Each arm of a folding drone swings about an upright pin between two aluminium plates. Design that pin.

Heights count from the underside of the lower plate:
- lower plate 0 to 1.5 mm, top plate 31.5 to 33.5 mm, both with reamed 5 mm holes;
- the arm's sleeve, with a 5 mm bore, fills the space between them;
- a bar from -6 to 0 mm, tapped M3 right through, anchors the pin;
- a hand nut stands on the top plate. Its M3 thread runs from 35.5 to 40.5 mm, above a recess 5.5 mm wide.

The arm's full thrust puts 18 N m on the joint, as a push in one plate and a pull in the other. The arm turns 120° by hand for transport. The pin must stay put when the top plate comes off. Dry and dusty outdoor use; 240 a year.

With 31.75 mm between the plates' centres, 18 N m becomes 570 N at each plate. An M3 thread in those holes would bear on its crests, so a plain body takes the load and the threads only clamp.

The body is 4.95 mm in diameter and runs from 0 to 34.5 mm, so it fills both plates and ends inside the nut's recess. Shear is 570 N / 19 mm² = 30 MPa. I choose 303 stainless: it turns well and doesn't rust in a greased joint. The body is ground after turning.

M3 ends reach down to -6 mm and up to 43 mm. A relief 1 mm long and 2.3 mm in diameter at each end of the body lets the thread finish, so that the lower shoulder seats on the bar. A 2 mm cross hole at mid-height takes a tommy bar to screw the pin down. Medium thread locker in the bar's thread keeps the pin from turning out with the hand nut or the arm. The top of the body is chamfered 0.6 mm to lead the plate on.

The model, in FreeCAD:

```python
"""Pivot pin. Its z = 0 is the underside of the lower plate; only FLOOR, BELLY and MID count from the top face of the top plate."""

import FreeCAD as App
import Part
from FreeCAD import Vector

TOP_T, LOWER_T = 2, 1.5
GAP = 30  # between the plates
FLOOR = -TOP_T - GAP  # top face of the lower plate
BELLY = FLOOR - LOWER_T
MID = -TOP_T - GAP / 2  # middle plane of the arm
PIVOT_HOLE = 5  # reamed
LEAD_IN = 0.3
BAR_H = 6
PIN_D, PIN_M, PIN_TOP, PIN_RELIEF, PIN_TOMMY = PIVOT_HOLE - 0.05, 3, 43, (2.3, 1), 2
PIVOT_BODY = (0, 1 - BELLY)


def edges_at(shape, z):
    return [e for e in shape.Edges if abs(e.CenterOfMass.z - z) < 1e-4]


def fold_pin(low, high):
    """Stands on the bolt bar at z = 0: a plain body between two M3 ends, which a tommy bar screws down."""
    pin = Part.makeCylinder(PIN_D / 2, high - low, Vector(0, 0, low))
    pin = pin.makeChamfer(2 * LEAD_IN, edges_at(pin, high))
    core = Part.makeCylinder(PIN_M / 2, BAR_H + PIN_TOP, Vector(0, 0, -BAR_H))
    pin = pin.fuse(core).removeSplitter()
    pin = pin.makeChamfer(LEAD_IN, edges_at(pin, -BAR_H) + edges_at(pin, PIN_TOP))
    for z in (-PIN_RELIEF[1], PIVOT_BODY[1]):  # thread reliefs
        ring = Part.makeCylinder(PIN_D, PIN_RELIEF[1], Vector(0, 0, z))
        ring = ring.cut(Part.makeCylinder(PIN_RELIEF[0] / 2, PIN_RELIEF[1], Vector(0, 0, z)))
        pin = pin.cut(ring)
    hole = Part.makeCylinder(PIN_TOMMY / 2, 2 * PIN_D, Vector(0, -PIN_D, MID - BELLY), Vector(0, 1, 0))
    return pin.cut(hole)


result = fold_pin(*PIVOT_BODY)
Part.show(result)
```
